Each of a stunt car's four wheels needs a hub to join a soft tyre to its axle, which makes 800,000 a year. Along the axle from the wheel's middle, positive outward, a 6.7 mm hexagon sleeve with 0.6° taper runs from −14 to 4 mm, and a 3 mm axle with a knurl standing 0.15 mm proud goes on to 8.5 mm; the tyre is 72 mm across, with two beads of 41.2 mm inner diameter, each 2.4 mm wide, between 10.8 and 13.2 mm either side of the middle. The hub has to pass 0.22 N m when one wheel alone grips, take 50 N landings at the tread, and keep its tyre on in a tumble without cement.

Drive and retention are kept apart. A hexagon socket 16 mm deep takes the 0.22 N m, and a 2.97 mm bore beyond it grips the knurled axle tip, so the wheel stays on.

The tyre is held by stretch. Each bead sits in a groove 42.8 mm across, 4% larger than the bead, behind a 45 mm rim. The grooves are undercuts, so slides form the outside of the barrel.

Those slides also form five windows through the barrel's wall of about 1.5 mm, which save material and let light into the clear tyre. Their sides flare, because a slide does not always pull square to a window.

Five spokes, 7.5 mm wide with twin ribs, join barrel and socket. They are dished 4.5 mm behind the outer face, so tyre and rim meet a wall before the spokes do. ABS is tough enough for the landings and can be moulded in a bright colour.

The part in CadQuery (millimetres):

```python
"""Hub."""

import math
import cadquery as cq

RIB_DRAFT = 0.6
SLIP = 0.15
GROOVE_R, GROOVE_Z = 21.4, (10.7, 13.3)  # each bead is stretched 4% into a groove behind the hub's rim
HUB_R = 22.5
HUB_HALF = 14.5
SPOKES = 5
SPOKE_W = 7.5
DISH = 4.5
BARREL_BORE, BARREL_WINDOW = 20, (16, 13)
HEX, SLEEVE_L, SOCKET, AXLE_TIP = 6.7, 18, (-12, 4), 8.5  # hub drive
AXLE_D, PRESS = 3, 0.06  # each pressed seat has a knurl that stands 0.15 over its shaft; the shafts are drawn plain


def turned(profile):
    """Revolves (radius, height) points about the Z axis."""
    return cq.Workplane("XZ").polyline(profile).close().revolve(360, (0, 0, 0), (0, 1, 0))


def hexagon(flats, z):
    """Hexagon across flats, with a corner on +x."""
    r = flats / 2 / math.cos(math.radians(30))
    corners = [(r * math.cos(math.radians(a)), r * math.sin(math.radians(a))) for a in range(0, 360, 60)]
    return cq.Workplane("XY", origin=(0, 0, z)).polyline(corners).close()


def barrel_window():
    """Window through the barrel, flared so that a slide half a pitch off its axis can draw it."""
    (w, h), flare = BARREL_WINDOW, math.tan(math.radians(180 / SPOKES + 2))
    inner, outer = -2.6, 2.4
    near, far = [
        cq.Sketch().rect(w + 2 * flare * d, h + 2 * d / 15).vertices().fillet(3)
        for d in (inner, outer)
    ]
    return (
        cq.Workplane("YZ", origin=(BARREL_BORE + 0.3 + inner, 0, h / 2 - 8))
        .placeSketch(near, far.moved(cq.Location(cq.Vector(0, 0, outer - inner))))
        .loft()
    )


def make_hub():
    face, disc, (stop, lip) = HUB_HALF, HUB_HALF - DISH, GROOVE_Z
    seat = [
        (HUB_R - 0.5, face), (HUB_R, face - 0.5), (HUB_R, lip + 0.05), (GROOVE_R, lip),
        (GROOVE_R, stop), (HUB_R - 0.2, stop - 0.1), (HUB_R - 0.2, stop - 0.9), (GROOVE_R, stop - 1.8),
    ]
    hub = turned([
        (0, disc + 1), (4.5, disc + 1), (5.5, disc), (16.9, disc), (17.5, face),
        *seat, *[(r, -z) for r, z in reversed(seat)],
        (BARREL_BORE, -face), (BARREL_BORE - 0.3, face - 1.6), (18.7, face - 1.6), (18.2, disc - 1.5),
        (5.3, disc - 1.5), (5.05, SOCKET[0]), (0, SOCKET[0]),
    ])

    openings = (
        cq.Sketch()
        .circle(15.5)
        .parray(10, 0, 360, SPOKES)
        .rect(20, SPOKE_W, mode="s")
        .reset()
        .vertices()
        .fillet(1)
    )
    hub = hub.cut(cq.Workplane("XY", origin=(0, 0, disc - 2)).placeSketch(openings).extrude(3.5))

    # twin ribs on each spoke
    ribs = (
        cq.Workplane("XY", origin=(11.3, 0, disc))
        .rarray(1, SPOKE_W - 2.6, 1, 2)
        .box(12.6, 1.6, 1.2, centered=(True, True, False))
    )
    window = barrel_window()
    for i in range(SPOKES):
        hub = hub.union(ribs.rotate((0, 0, 0), (0, 0, 1), i * 360 / SPOKES))
    for i in range(SPOKES):
        hub = hub.cut(window.rotate((0, 0, 0), (0, 0, 1), (i + 0.5) * 360 / SPOKES))

    hub = hub.cut(hexagon(HEX + SLIP, SOCKET[1] - SLEEVE_L).extrude(SLEEVE_L, taper=RIB_DRAFT))
    hub = hub.cut(hexagon(HEX + 0.7, SOCKET[0]).extrude(0.6, taper=35))

    r = (AXLE_D - PRESS / 2) / 2  # the axle's knurled tip holds the wheel on
    return hub.cut(turned([
        (0, SOCKET[1]), (r + 0.3, SOCKET[1]), (r, SOCKET[1] + 0.4), (r, AXLE_TIP + 0.7), (0, AXLE_TIP + 0.7),
    ]))


result = make_hub()
```
